Inside an ion source's round shell (242 mm bore), one earthed part carries the coil frame, the terminals and the gas cartridge. Positions are radius and angle, anticlockwise from the front.
- Five brackets on its front: M4 screws from behind, 115 mm, 90° and every 72°.
- At those angles, ceramic combs 6 mm thick, from 79 to 108 mm radius, reach down into it, some right through. Each bracket has a tongue 7 mm wide that lies on the deck along its comb's anticlockwise side, from 96 to 110 mm radius.
- Four insulator stems, 14 mm with flats 12 mm apart, must not turn. Two at 78 mm, 54.6° and 125.4°, have radial flats. Two at 100 mm, 185.5° and 279.5°, have flats aimed at 94 mm, 202.5° and 262.5°.
- Gas cartridge, 20 mm, put in from behind: 21 mm spigot, three M4 screws at 15 mm, 30° and every 120°. A spring pushes it back with 13 N.
- Cover standoffs: M4, 55 mm, 90° and every 120°. Earth lug: M5, 70 mm, 270°.
- Vacuum: gas must pump out through it.
- 120 a year.

Everything here meets one plane, so the deck is a flat disc of 5 mm 304L, laser cut, with its small holes drilled and tapped in a jig. At 240 mm across it clears the shell by 1 mm.

Five windows of 33 × 16 mm let the combs through, with 5 mm on each side and 2 mm at each end. The comb and the 14 × 5 mm of bracket tongue over each window leave about 33 × 16 − 29 × 6 − 14 × 5 = 280 mm², which is also the way out for gas.

The insulators sit in 14.3 mm openings with flats 12.3 mm apart. That is 0.15 mm of play a side: they drop in but can't turn.

The central hole is 21.4 mm. It centres the spigot within 0.2 mm and passes the 20 mm cartridge from behind.

The 5 mm thickness gives the cartridge's M4 screws and the standoffs 5 / 0.7 = 7 turns, so no nuts are needed on the front. The brackets' screws pass through plain 4.5 mm holes. All threads go through and can't trap air.

The model, in build123d:

```python
"""Deck."""

from math import atan2, degrees, hypot, pi, radians, tan
from build123d import *

def spaced(count, first):
    return [first + 360 * i / count for i in range(count)]


CLEAR = {2.5: 2.9, 3: 3.4, 4: 4.5, 5: 5.5}
COMB_ANGLES = spaced(5, 90)
PORT_Z = 1
COVER_SCREW = 4
COVER_SCREW_R = 55
COVER_ANGLES = spaced(3, 90)
POST_R = 94
ACCEL_POST = 262.5
SCREEN_POST = 202.5
CHAMBER_R = 78
TUBE_BEND = 16
COIL_R, COIL_PITCH, COIL_TURNS, COIL_Z, COIL_LEAD = 85, 12, 6, 124, 30
TAIL_R, JOG_Z, JOG_ANGLE = 78, 88, 45  # the coil's tube ends step inward to pass the deck at 78, which leaves a spanner 30 of room behind it
COIL_OVERRUN = 7  # degrees past the first comb, at each end
COIL_SWEEP = 360 * COIL_TURNS + 2 * COIL_OVERRUN
COMB_IN = CHAMBER_R + 1
COMB_OUT = 108
FRAME_R = 115
FRAME_SCREW = 4
DECK_R, DECK_T, WINDOW = 120, 5, (33, 16)
FEED_STEM = 14
FEED_FLATS = 12
FEED_PLAY = 0.3
EARTH_SCREW, EARTH_AT = 5, (70, 270)
ROD_R, ROD_TURN = 100, 17  # leaves room for a 10 mm socket on the terminals' nuts, from behind
ROD_ANGLES = (ACCEL_POST + ROD_TURN, SCREEN_POST - ROD_TURN)
BOSS_D = 21
INLET_SCREW, INLET_R, INLET_ANGLES = 4, 15, spaced(3, 30)  # the cartridge's screws, which also take the torque of the gas line's nut


def polar(r, angle, z=0):
    return Rot(0, 0, angle) * Pos(r, 0, z)


def circle_of(r, angles, z=0):
    return [polar(r, a, z) for a in angles]


def flatted(d, flats):
    with BuildSketch() as s:
        Circle(d / 2)
        Rectangle(2 * d, flats, mode=Mode.INTERSECT)
    return s.sketch


COIL_START = COMB_ANGLES[0] - COIL_OVERRUN
COIL_SLOPE = COIL_PITCH / (2 * pi * COIL_R)
COIL_ENDS = [(COIL_START, COIL_Z - COIL_PITCH * COIL_OVERRUN / 360, -1),
             (COIL_START + COIL_SWEEP, COIL_Z + COIL_PITCH * (COIL_TURNS + COIL_OVERRUN / 360), 1)]
LEAD_R = hypot(COIL_R, COIL_LEAD + TUBE_BEND)
JOG_DROP = (LEAD_R - TAIL_R) / tan(radians(JOG_ANGLE))


def coil_lead(angle, z, way):
    """The end of the helix, where it levels out, the corner, the two bends of the step inward, and the end of the tail."""
    end = polar(COIL_R, angle, z)
    level, corner = [(end * Pos(0, way * run, way * COIL_SLOPE)).position for run in (1, COIL_LEAD + TUBE_BEND)]
    side = degrees(atan2(corner.Y, corner.X))
    tail = [polar(r, side, height).position for r, height in ((LEAD_R, JOG_Z), (TAIL_R, JOG_Z - JOG_DROP), (TAIL_R, PORT_Z))]
    return end.position, level, corner, *tail


TAILS = [coil_lead(*end)[-1] for end in COIL_ENDS]
TAIL_PLACES = [Pos(t.X, t.Y) * Rot(0, 0, degrees(atan2(t.Y, t.X)) + 180) for t in TAILS]  # x points inward
TAB_AIMS = [(polar(ROD_R, a).position, polar(POST_R, b).position) for a, b in zip(ROD_ANGLES, (ACCEL_POST, SCREEN_POST))]
RODS = [Plane(rod, x_dir=post - rod, z_dir=(0, 0, 1)).location for rod, post in TAB_AIMS]  # x points at the post


def deck_outline():
    key = flatted(FEED_STEM + FEED_PLAY, FEED_FLATS + FEED_PLAY)
    with BuildSketch() as s:
        Circle(DECK_R)
        with Locations(circle_of((COMB_IN + COMB_OUT) / 2, COMB_ANGLES)):  # pump-out windows, round the combs' feet
            RectangleRounded(*WINDOW, 3, mode=Mode.SUBTRACT)
        with Locations(RODS + TAIL_PLACES):
            add(key, mode=Mode.SUBTRACT)
        Circle(BOSS_D / 2 + 0.2, mode=Mode.SUBTRACT)
    return s.sketch


DECK_TAPS = [(INLET_SCREW, circle_of(INLET_R, INLET_ANGLES)), (COVER_SCREW, circle_of(COVER_SCREW_R, COVER_ANGLES)), (EARTH_SCREW, [polar(*EARTH_AT)])]

with BuildPart() as p:
    extrude(deck_outline(), DECK_T)
    with Locations(circle_of(FRAME_R, COMB_ANGLES)):
        Hole(CLEAR[FRAME_SCREW] / 2)
    for size, places in DECK_TAPS:
        with Locations(places):
            Hole(size / 2)

result = p.part
```
